A wafer robot's two forearms meet at a wrist plate, on pivots 40 mm apart. Design the toothed piece that makes the forearms turn equally and oppositely, so that the blade keeps pointing outward. One identical piece goes on each forearm, at the same height.

It sits on a round spigot of 33.96 mm diameter and 7.5 mm height, concentric with the pivot. The spigot has a flat 15.48 mm from the axis, on the side away from the elbow. Over the full stroke the point of contact wanders between 31° and 79° from the flat's normal, to one side on the left forearm and to the other on the right. The forearm leaves a recess 64 mm square and 6 mm deep around the pivot.

The pair steers plate, blade and wafer, together under 0.5 kg. It runs in vacuum, where grease could reach the wafers. Play at the teeth shows at the blade's tip. 24 pieces a year.

Equal and opposite motion at 40 mm centres means two equal gears of 40 mm pitch diameter. Module 1 gives 40 teeth on the full circle and leaves 1.75 mm of metal between the tooth root and the 34 mm bore.

Only 22 teeth are cut, to about 95° on both sides of the flat. That covers the contact range on either forearm, so one part serves both. The teeth stand a quarter pitch off the flat, which lets the part mesh with its own copy, provided that both lie the same way up. Each tooth is thinned by 0.02 mm, for 0.04 mm of backlash in the pair.

The gear runs dry, so I use 440C hardened to 54 HRC with a 2 µm DLC coat. The ring is turned, hardened and ground flat to 6 mm. Wire erosion then cuts teeth and seat in one set-up, after hardening, so distortion cannot shift the teeth against the flat. The gear is bonded to the spigot, because a press fit would strain the thin ring.

A dot beside the flat, where the ring is 3.25 mm wide, shows which way up the gear lies. Turned over, it fits the spigot just as well, but its teeth then stand half a pitch (4.5°) out, and the blade would point about 2° askew. The dot is 1 mm across and laser-engraved 0.2 mm deep, so that it still shows under the coat. It goes into the ground ring before wire erosion, and every ring is then cut with its dot uppermost and the flat beside it. Both gears are bonded with the dot facing away from the forearm.

The part in build123d (millimetres):

```python
"""Wrist gear. Module 1. Its teeth stand a quarter pitch off the flat, so that it meshes with its like."""

from math import acos, cos, degrees, pi, radians, sin, tan
from build123d import *

WRIST_HALF = 20
GEAR_T, GEAR_SEAT, GEAR_FLAT = 6, 34, 15.5
Z = Vector(0, 0, 1)
CUT = Mode.SUBTRACT


def turn(point, angle):
    c, s = cos(radians(angle)), sin(radians(angle))
    return point[0] * c - point[1] * s, point[0] * s + point[1] * c


def across(axis, at, frame):
    plane = {"x": Plane.YZ.offset(at), "y": Plane.XZ.offset(-at), "z": Plane.XY.offset(at)}[axis]
    plane = Plane(frame * plane.location)
    return plane, -plane.z_dir if axis == "y" else plane.z_dir


def rod(d, start, end, at=((0, 0),), axis="z", mode=Mode.ADD, frame=Location()):
    plane, way = across(axis, start, frame)
    with BuildSketch(plane) as sketch:
        with Locations(*at):
            Circle(d / 2)
    extrude(sketch.sketch, end - start, dir=way, mode=mode)


def gear_seat(d, mode, low=0):
    """Round, with a flat that times the gear."""
    with BuildSketch(Plane.XY.offset(low)) as sketch:
        Circle(d / 2)
        with Locations((GEAR_FLAT + d - GEAR_SEAT / 2, 0)):
            Rectangle(d, d, mode=CUT)
        fillet(sketch.vertices().group_by(Axis.X)[-1], 1)
    extrude(sketch.sketch, GEAR_T - low, dir=Z, mode=mode)


with BuildPart() as part:
    teeth = 2 * WRIST_HALF
    base, root, tip = WRIST_HALF * cos(radians(20)), WRIST_HALF - 1.25, WRIST_HALF + 1

    def half_tooth(r):
        pressure = acos(min(base / r, 1))
        return degrees((pi / 2 - 0.02) / teeth + tan(radians(20)) - radians(20) - tan(pressure) + pressure)

    rod(2 * root, 0, GEAR_T)
    with BuildSketch() as gear:
        for k in range(-11, 11):
            middle = (k + 0.25) * 360 / teeth
            flanks = [[turn((r, 0), middle + s * half_tooth(r)) for r in (root - 0.1, WRIST_HALF, tip)] for s in (-1, 1)]
            with BuildLine():
                ThreePointArc(*flanks[0])
                Line(flanks[0][2], flanks[1][2])
                ThreePointArc(*flanks[1][::-1])
                Line(flanks[1][0], flanks[0][0])
            make_face()
    extrude(gear.sketch, GEAR_T, dir=Z)
    gear_seat(GEAR_SEAT, CUT)
    rod(1, 0, 0.2, [((GEAR_FLAT + root) / 2, 0)], mode=CUT)  # a dot on the face that looks away from the forearm

result = part.part
```
